This cover closes the rear of a small worm gearbox that turns a lead screw, and it takes the screw's rearward thrust. Measured from the joint face and the screw's axis, the housing has a 24.5 mm bore and an end face 32.3 mm high, reaching 13.5 mm to its flat side and 15.2 mm to its bulged one. Four M3 screws pass through on a 17 x 25 mm grid. A disc spring 20 mm across must be seated by its rim 2.05 mm inside the joint face; it pushes with 865 N, and a jammed drive pushes through it with 2.5 kN. A bush 8.04 mm across and 5 mm long, for the screw's 5 mm journal, starts 0.2 mm behind the spring's seat. The cover also keeps grease in. 200,000 are needed a year.

The bush has to line up with the housing's bore and the spring's seat has to hold its depth, so these faces decide the part. I die-cast it in A380 and cut pilot, joint face, spring nest and bush seat in one holding.

The pilot is 24.46 mm across, 0.04 under the bore, and 2.85 mm long. Its end holds the spring in a nest 20.4 mm wide and 0.8 mm deep. The bush is pressed into an 8 mm seat, 5.2 mm deep, and a closed boss behind it keeps the grease in.

The plate is 4.5 mm thick. A recess 2.5 mm deep lightens its outer face but leaves a rim and full-height pads under the screws. Straight walls in the recess would drag on the die, so they have 2.5° of draft, which narrows the floor by 0.11 mm at each wall. A ring cored out inside the spring's seat keeps the casting from getting thick, and leaves 2.3 mm there. If the flattened spring puts all of the 2.5 kN on the middle, that shears with 2,500 / (π x 13 x 2.3) = 27 MPa. Bending is harder on it: across the cored ring's width of 2.3 mm, with both edges held from turning, it makes 3 x 2,500 x 2.3 / (π x 13 x 2.3²) = 80 MPa. The plate also bows between its four screws, which adds to that, and A380 yields at about 160 MPa. So a cast cover has to take 2.5 kN on its middle without a lasting set before the part is released.

CAD program (build123d, mm):

```python
"""Rear cover."""

from build123d import *

AXIS_Z = 16.5  # half the case's height
CASE_NEAR, CASE_FAR, CASE_BULGE_R, CASE_CORNER_R = 13.5, 15.5, 31.5, 4
HOUSING_L, COVER_T = 29, 4.5
BOLT_GRID = (17, 25)
BOLT_HOLE = 3.4
BOLTS = [(u * BOLT_GRID[0] / 2, v * BOLT_GRID[1] / 2) for u, v in ((1, 1), (-1, 1), (-1, -1), (1, -1))]
CASE_BORE = 24.5
PILOT_PLAY = 0.04
STOCK = 0.3  # on cast faces that are machined
WHEEL = (13, 22.5)
WHEEL_NUT_H = 4
BUSH_L = 5
BUSH_SINK = 0.2
LEAD_IN = 0.3
REAR_BUSH_D = 8
RACE_T = 1
NEEDLE_D = 2
THRUST_H = NEEDLE_D + 2 * RACE_T
CONE_D = 20
CONE_H = 0.85
SHIM_T = 0.1  # as picked for the tallest wheel nut
REAR_THRUST_X = WHEEL[1] + WHEEL_NUT_H
REAR_X = COVER_T + HOUSING_L
CONE_SEAT = REAR_THRUST_X + THRUST_H + SHIM_T + CONE_H - REAR_X  # from the rear cover's face
CONE_RIM, REAR_RECESS, REAR_BOSS_D, REAR_BOSS_H = 0.8, 2.5, 11.5, 5.8
UP = (Align.CENTER, Align.CENTER, Align.MIN)
CUT, KEEP = Mode.SUBTRACT, Mode.INTERSECT


def half_section(*points, plane=Plane.XZ):
    """The (radius, height) outline of a round piece; a third number rounds that corner."""
    with BuildSketch(plane) as section:
        with BuildLine():
            Polyline(*[point[:2] for point in points], close=True)
        make_face()
        for r, z, blend in (point for point in points if len(point) == 3):
            fillet(section.vertices().sort_by_distance((r, z))[0], blend)
    return section.sketch


def case_outline(plane=Plane.XY, inset=0.0, near_inset=None):
    """The gear case seen along the screw: flat on the near side, bulged on the worm's."""
    near = CASE_NEAR - (inset if near_inset is None else near_inset)
    with BuildSketch(plane) as outline:
        with Locations((-near, 0)):
            Rectangle(2 * CASE_BULGE_R, 2 * (AXIS_Z - inset), align=(Align.MIN, Align.CENTER))
        with Locations((CASE_FAR - CASE_BULGE_R, 0)):
            Circle(CASE_BULGE_R - inset, mode=KEEP)
        fillet(outline.vertices().filter_by(lambda v: abs(v.Y) > 1), CASE_CORNER_R - inset)
    return outline.sketch


def cover_pilot(length, way):
    """What is milled away round a cover's pilot, which stands on z = 0 and points up (1) or down (-1)."""
    r = (CASE_BORE - PILOT_PLAY) / 2
    with BuildPart() as waste:
        revolve(half_section(*[(radius, way * z) for radius, z in ((r, 0), (2 * AXIS_Z, 0), (2 * AXIS_Z, length + 1), (0, length + 1), (0, length),
                                                                   (r - LEAD_IN, length), (r, length - LEAD_IN))]), Axis.Z)
    return waste.part


def rear_cover_casting():
    """z = 0 is the face that lies on the housing."""
    pilot, seat, rim, floor = CASE_BORE / 2 + STOCK, CONE_SEAT - STOCK, CONE_SEAT - CONE_RIM - STOCK, COVER_T - REAR_RECESS
    bush, nest = REAR_BUSH_D / 2 - STOCK, CONE_D / 2 - 0.1
    edge = case_outline(inset=2.2)
    with BuildPart() as cover:
        extrude(case_outline(Plane.XY.offset(-STOCK)), amount=COVER_T + STOCK, taper=2.5)
        fillet(cover.edges().group_by(Axis.Z)[-1], 0.6)
        with BuildSketch(Plane.XY.offset(COVER_T)) as recess:
            add(edge)
            with Locations(*BOLTS):
                Circle(4, mode=CUT)
            fillet(recess.vertices().filter_by(lambda v: abs(v.Y) > 1 and min(abs(abs(v.X) - BOLT_GRID[0] / 2), abs(abs(v.Y) - BOLT_GRID[1] / 2)) > 0.1), 1.2)
        extrude(amount=REAR_RECESS, dir=(0, 0, -1), taper=2.5, mode=CUT)
        Cone(REAR_BOSS_D / 2 + 0.2, REAR_BOSS_D / 2, REAR_BOSS_H, align=UP)
        fillet(cover.faces().filter_by(Plane.XY).filter_by_position(Axis.Z, floor - 0.1, floor + 0.1).edges(), 0.7)
        # the pilot, with the coned spring's nest and a ring cored out under it
        revolve(half_section((0, 0), (pilot + 0.1, 0), (pilot, rim), (nest, rim), (nest - 0.1, seat), (nest - 0.9, seat), (nest - 1.1, -STOCK),
                             (bush + 2.8, -STOCK), (bush + 2.6, seat), (0, seat)), Axis.Z)
        with Locations((0, 0, seat)):
            Cone(bush, bush - 0.4, BUSH_L + BUSH_SINK + STOCK + 0.8, align=UP, mode=CUT)
    return cover.part


bush, nest = REAR_BUSH_D / 2, CONE_D / 2 + 0.2
floor = CONE_SEAT + BUSH_SINK + BUSH_L
with BuildPart() as cover:
    add(rear_cover_casting())
    add(cover_pilot(CONE_RIM - CONE_SEAT, -1), mode=CUT)
    revolve(half_section((0, floor), (bush, floor), (bush, CONE_SEAT + LEAD_IN), (bush + LEAD_IN, CONE_SEAT), (nest, CONE_SEAT), (nest, CONE_SEAT - 2), (0, CONE_SEAT - 2)),
            Axis.Z, mode=CUT)
    with Locations(*BOLTS):
        Hole(BOLT_HOLE / 2)

result = cover.part
```
